A gantry crane must show its rated load on both sides of its track beam, large enough to read from the floor about 3 m below. The marking goes on the beam's painted web at midspan, where 126 mm is free between the flanges, less the rounded roots of the rolled section. The trolley's wheels pass close by on the lower flange. It is used in indoor workshops, and 600 are needed a year.

Nothing loads this part, so it only has to stay flat, stay on and stay out of the trolley's way. Self-adhesive PVC film, 0.3 mm thick, does that without holes in the web.

The height is 110 mm, which uses most of the web for tall figures and leaves 8 mm at each long edge for the rounded roots. Film that climbed a root would lift there. The length is 555 mm. Corners have a 3 mm radius, since a sharp corner peels first.

Blank film would show no load, so the rated load is printed on it in black before it is cut: "2 SHORT TONS" over "4000 LB". "2 TONS" alone could be read as 2000 kg, which is 10% too much. The two lines are in bold capitals 40 mm high, 10 mm apart. They take 90 mm of the height and leave 10 mm above and below, and the longer line takes about 415 mm of the length. From 3 m away, 40 mm is 1/75 of the distance, where 1/200 is the usual least for reading. The ink adds no thickness that matters, so the model is the film alone.

The outline is a plain rectangle, so a cheap steel-rule die cuts it from the roll, even for 600 a year.

The model, in OpenSCAD:

```openscad
// Capacity label. Printed on the upper face, top edge at y = 0: "2 SHORT TONS" over "4000 LB", black, 40 mm capitals.

$fn = 96;

corner_r = 3;
label_l = 555;
label_h = 110;
label_t = 0.3;

module label(width, height, thickness) {
    linear_extrude(thickness)
        translate([-width / 2, -height])
            offset(r = corner_r)
                translate([corner_r, corner_r])
                    square([width - 2 * corner_r, height - 2 * corner_r]);
}

label(label_l, label_h, label_t);
```
